- Turns the horn of a micro servo and the shaft of its angle sensor.
- Datum: output axis, z up, mm. A separate gear below ends at z -0.02 and takes thrust.
- Driving pinion, 4.65 toward +x: 8 teeth, module 0.35, 25°, shift 0.1, tip Ø3.54, up to z 2.8. Reduction 2.375. Room Ø7.1.
- Sensor shaft from below: Ø1.0, ending at z 2.8; from z 1.5 up it has a flat 0.25 from the axis, facing +x. No slack allowed.
- Bush: bore Ø4.06, z 3.1 to 5.1. Its underside has a stop track, 220° wide about -y, out to radius 2.9, 1.35 deep. Travel between stops: 180°.
- Case top z 5.6. Horns above it: 20 teeth, Ø3.85/3.55, 2 engaged, 1.6 screw.
- Stall 78 N mm; horn push 30 N.
- 200,000 a year, light.

Wheel, journal, stop and horn spline go into one acetal moulding, so no joint has to carry the 78 N mm.

The reduction gives 19 teeth, Ø7.0 over the tips. A face of 3.0 fills the height up to 0.1 under the bush. The Ø4.0 journal runs to z 5.4 with 0.06 of play. The spline ends at z 8.2, 2.6 above the case, with a Ø1.3 pilot for the screw.

A lug 40° wide reaches radius 2.8. In the 220° track that leaves the 180° of travel.

The sensor shaft enters a socket 3.1 deep and 0.02 tight. Its upper part has a flat, where two small ribs crush by 0.05 to remove slack. This key carries the sensor's drag, not the horn's torque.

A ring 1.8 deep is cored out of the underside to even the walls, and the gate is sunk beside it so the stub cannot rub.

The model, in build123d:

```python
"""Output gear."""

import math
from collections import namedtuple
from build123d import *

HIGH_SEAM = 12.8
THIN_WALL = 0.5  # round the gears
SLIP = 0.05  # play on each side of lips and keys
PLAY = 0.1  # room for a moulding's scatter
TURRET_TOP = 22.2
THRUST_HIGH = 0.08
Teeth = namedtuple("Teeth", "module pressure_angle count shift tip root")
OUTPUT_WHEEL = Teeth(0.35, 25, 19, -0.31, 7.0, 5.68)
BACKLASH = 0.015
B_FACE = 0.8
C_FACE = 0.85
D_FACE = 1.6
WHEEL_GAP = 0.15  # between wheels that overlap
FILM, END_PLAY = 0.02, 0.1  # under each gear, and over each stack of gears
BORE_LEAD = 0.05
OUTPUT_GATE_R = 2.35
GATE_WELL_D, GATE_WELL_DEEP = 0.9, 0.25  # sinks the gate's stub below the running face
B_Z = HIGH_SEAM + THRUST_HIGH + FILM
C_Z = B_Z + B_FACE + WHEEL_GAP
D_Z = C_Z + C_FACE + WHEEL_GAP
OUTPUT_Z = D_Z + D_FACE + WHEEL_GAP
SPLINE_TEETH, SPLINE_D, SPLINE_ROOT, SPLINE_TOP, SPLINE_EDGE_R = 20, 3.85, 3.55, 24.8, 0.5
JOURNAL_D, JOURNAL_TOP = 4.0, 22.0
HORN_HOLE, HORN_HOLE_DEEP = 1.3, 4.0  # pilot for a 1.6 horn screw
SOCKET_DEEP, SOCKET_ROUND = 3.1, 1.8
CRUSH_R, CRUSH_PITCH, CRUSH = 0.12, 0.4, 0.05  # two ribs bite on the sensor shaft's flat
CORING_IN, CORING_OUT, CORING_DEEP = 2.6, 4.2, 1.8
LUG_R, LUG_ARC, LUG_HIGH, LUG_ANGLE = 2.8, 40, 1.25, 270
BUSH_LONG = 2.0
BUSH_LEAD = 0.15
BUSH_Z = TURRET_TOP - THIN_WALL - BUSH_LONG
OUTPUT_FACE = BUSH_Z - END_PLAY - OUTPUT_Z
POT_SHAFT_D = 1.0
POT_SHAFT_FLAT = 0.75
POT_SHAFT_GRIP = 0.02
UP = (Align.CENTER, Align.CENTER, Align.MIN)


def polar(r, degrees):
    return r * math.cos(math.radians(degrees)), r * math.sin(math.radians(degrees))


def top_edges(part):
    return part.faces().filter_by(Plane.XY).sort_by(Axis.Z)[-1].outer_wire().edges()


def rims(part, d, z):
    """The round edges of that diameter at that height."""
    return part.edges().filter_by(GeomType.CIRCLE).filter_by(lambda e: abs(2 * e.radius - d) < 0.005 and abs(e.arc_center.Z - z) < 0.005)


def sector(inner, outer, middle, arc):
    """A piece of a ring, centred on the angle middle."""
    with BuildSketch() as ring:
        with BuildLine():
            arcs = [CenterArc((0, 0), r, middle - arc / 2, arc) for r in (inner, outer)]
            for end in (0, 1):
                Line(arcs[0] @ end, arcs[1] @ end)
        make_face()
    return ring.sketch


def flatted(d, flat, angle=0, corner_r=0):
    """A circle with a flat that far from its centre, toward the given angle."""
    with BuildSketch() as outline:
        Circle(d / 2)
        with Locations(polar(flat, angle)):
            Rectangle(d, d, rotation=angle, align=(Align.MIN, Align.CENTER), mode=Mode.SUBTRACT)
        if corner_r:
            fillet(outline.vertices().filter_by(lambda v: abs(Vector(v).dot(Vector(polar(1, angle))) - flat) < 0.001), corner_r)
    return outline.sketch


def toothed(teeth, tooth_at=None, gap_at=None):
    """The outline of a spur gear with a tooth, or else a gap, at the given angle."""
    alpha, step = math.radians(teeth.pressure_angle), 360 / teeth.count
    pitch, tip = teeth.module * teeth.count / 2, teeth.tip / 2
    base, root = pitch * math.cos(alpha), teeth.root / 2
    foot = max(root + 0.35 * teeth.module, base)
    thick = teeth.module * (math.pi / 2 + 2 * teeth.shift * math.tan(alpha)) - BACKLASH / 2

    def half(r):
        roll = math.acos(min(base / r, 1))
        return math.degrees(thick / (2 * pitch) + math.tan(alpha) - alpha - math.tan(roll) + roll)

    flank = [foot + (tip - foot) * (k / 4) ** 1.5 for k in range(5)]
    with BuildSketch() as outline:
        with BuildLine():
            for k in range(teeth.count):
                at = k * step + (tooth_at if gap_at is None else gap_at + step / 2)
                Spline(*[polar(r, at - half(r)) for r in flank])
                ThreePointArc(polar(tip, at - half(tip)), polar(tip, at), polar(tip, at + half(tip)))
                Spline(*[polar(r, at + half(r)) for r in reversed(flank)])
                ThreePointArc(polar(foot, at + half(foot)), polar(root, at + step / 2), polar(foot, at + step - half(foot)))
        make_face()
    return outline.sketch


def gate_well():
    """The recess round a pin gate, as a cutter that stands on z = 0."""
    with BuildPart() as well:
        Cone(GATE_WELL_D / 2 + SLIP, GATE_WELL_D / 2 - SLIP, GATE_WELL_DEEP, align=UP)
    return well.part


journal, tip, flat = JOURNAL_TOP - OUTPUT_Z, SPLINE_TOP - OUTPUT_Z, POT_SHAFT_FLAT - POT_SHAFT_D / 2
step, flank, well = 180 / SPLINE_TEETH, (SPLINE_D + SPLINE_ROOT) / 4, gate_well()
with BuildPart() as gear:
    extrude(toothed(OUTPUT_WHEEL, gap_at=0), amount=OUTPUT_FACE, dir=(0, 0, 1))
    Cylinder(JOURNAL_D / 2, journal, align=UP)
    # 20-tooth horn spline
    with BuildPart():
        with BuildSketch(Plane.XY.offset(journal)):
            with BuildLine():
                for k in range(2 * SPLINE_TEETH):  # round crests and round roots in turn
                    crest = SPLINE_ROOT if k % 2 else SPLINE_D
                    ThreePointArc(polar(flank, (k - 0.5) * step), polar(crest / 2, k * step), polar(flank, (k + 0.5) * step))
            make_face()
        extrude(amount=tip - journal)
        with BuildPart(mode=Mode.INTERSECT) as rounded_tip:
            Cylinder(JOURNAL_D / 2, tip, align=UP)
            fillet(top_edges(rounded_tip), SPLINE_EDGE_R)
    with Locations((0, 0, tip)):
        Hole(HORN_HOLE / 2, HORN_HOLE_DEEP)
    chamfer(rims(gear, HORN_HOLE, tip), BUSH_LEAD)
    # stop lug, coring, gate well and the flatted socket for the sensor shaft
    with BuildSketch(Plane.XY.offset(OUTPUT_FACE)):
        add(sector(JOURNAL_D / 4, LUG_R, LUG_ANGLE, LUG_ARC))
    extrude(amount=LUG_HIGH)
    with BuildSketch():
        Circle(CORING_OUT / 2)
        Circle(CORING_IN / 2, mode=Mode.SUBTRACT)
    extrude(amount=CORING_DEEP, mode=Mode.SUBTRACT)
    with Locations((-OUTPUT_GATE_R + PLAY, 0, 0)):
        add(well, mode=Mode.SUBTRACT)
    with BuildSketch():
        add(flatted(POT_SHAFT_D - POT_SHAFT_GRIP, flat + SLIP))
        with Locations((flat - CRUSH + CRUSH_R, 0)):
            with GridLocations(0, CRUSH_PITCH, 1, 2):
                Circle(CRUSH_R, mode=Mode.SUBTRACT)
    extrude(amount=SOCKET_DEEP, mode=Mode.SUBTRACT)
    Cylinder((POT_SHAFT_D - POT_SHAFT_GRIP) / 2, SOCKET_ROUND, align=UP, mode=Mode.SUBTRACT)
    Cone(POT_SHAFT_D / 2 + BORE_LEAD, POT_SHAFT_D / 2 - BORE_LEAD, 2 * BORE_LEAD, align=UP, mode=Mode.SUBTRACT)

result = gear.part
```
